Heavy equipment shelves of 30 kg slide into a cabinet from the rear, each on two runners that are fixed to the inner faces of a front and a rear upright, 353 mm apart in the clear; that makes 9,000 runners a year, left and right. Measured back from the shelf's front edge, the uprights cover 0 to 28 mm and 382 to 412 mm, an M6 bolt comes down through the shelf's foot at 422 mm, 12.5 mm from the uprights' faces, and needs a thread, and the rear panel stands at 436 mm. The shelf's edge runs 3.5 mm from the uprights' faces, each runner bears 150 N, and cable clips are screwed to its side 9 mm below the sliding face at 106 and 216 mm, on the left also at 326 mm, on the right at 151 mm.

The runner needs a flat top to slide on and a side to weld and screw to, so it is an angle: 20 mm wide, 16 mm deep and 428 mm long, laser cut from 1.21 mm DC01 and folded once. The top reaches 16.5 mm under the shelf's edge.

A seated shelf spreads 150 N over the 353 mm between uprights, and 150 x 353 / 8 is 6.6 N m. At the middle clip hole the section modulus is about 70 mm³, so the stress is some 95 MPa, about half of what the steel yields at. The shelf's front edge sliding over mid-span with half the weight gives the same moment.

An 8 mm hole centres a weld nut for the foot bolt. I repeat it at the other end and mirror the clip holes, 3.2 mm pilots, about the middle. The spare holes cost seconds of laser time, and one part then serves left and right.

The model, in build123d:

```python
"""Shelf runner. Angle that is welded inside two uprights, x = 0; a shelf slides on its top, z = 0, past the clips on its side. Its holes are symmetric, so it serves either side. Its middle, y = 0, lies 216 mm behind the shelf's front edge."""

from math import acos, tan
from build123d import *

SHEET = 1.21
STOUT = 1.52
PILOT = 3.2
WELD_NUT_HOLE = 8
WIDTH = 460
TOP_FLANGE = 40
UPRIGHT_X = WIDTH / 2 - TOP_FLANGE
SHELF_D = 412
RUNNER_W, RUNNER_H, RUNNER_L = 20, 16, 428
SHELF_FOOT = 18
FOOT_BOLT = (176, SHELF_D / 2 + 10)
RUNNER_Y = SHELF_D / 2 + SHELF_FOOT - RUNNER_L / 2
RUNNER_CLIP_Y, BUS_CLIP_Y, RUNNER_CLIP_DROP = [-110, 0, 110], -65, 9  # screws in a runner's side, from its middle and its top
SIDES = (-1, 1)


def left_of(heading):
    return Vector(-heading.Y, heading.X)


def folded(plane, points, t, radius=None):
    """Section of sheet that is bent along the points; the metal lies left of their way."""
    line = [Vector(*p) for p in points]
    ways = [(b - a).normalized() for a, b in zip(line, line[1:])]
    with BuildSketch(plane) as section:
        with BuildLine():
            for offset in (0, t):
                here = line[0] + left_of(ways[0]) * offset
                for corner, before, after in zip(line[1:], ways, ways[1:]):
                    outside = before.cross(after).Z > 0
                    setback = ((radius or t) + t * outside) * tan(acos(before.dot(after)) / 2)
                    start = corner - before * setback + left_of(before) * offset
                    Line(here, start)
                    here = corner + after * setback + left_of(after) * offset
                    TangentArc(start, here, tangent=before)
                Line(here, line[-1] + left_of(ways[-1]) * offset)
            for end in (0, -1):
                Line(line[end], line[end] + left_of(ways[end]) * t)
        make_face()
    return section.sketch


with BuildPart() as runner:
    extrude(folded(Plane.XZ, [(RUNNER_W, 0), (0, 0), (0, -RUNNER_H)], SHEET), amount=RUNNER_L / 2, both=True)
    with Locations(*[(UPRIGHT_X - STOUT - FOOT_BOLT[0], s * (FOOT_BOLT[1] - RUNNER_Y)) for s in SIDES]):
        Hole(WELD_NUT_HOLE / 2)
    with Locations(*[Location((0, y, -RUNNER_CLIP_DROP), (0, 90, 0)) for y in (*RUNNER_CLIP_Y, BUS_CLIP_Y, -BUS_CLIP_Y)]):
        Hole(PILOT / 2)

result = runner.part
```
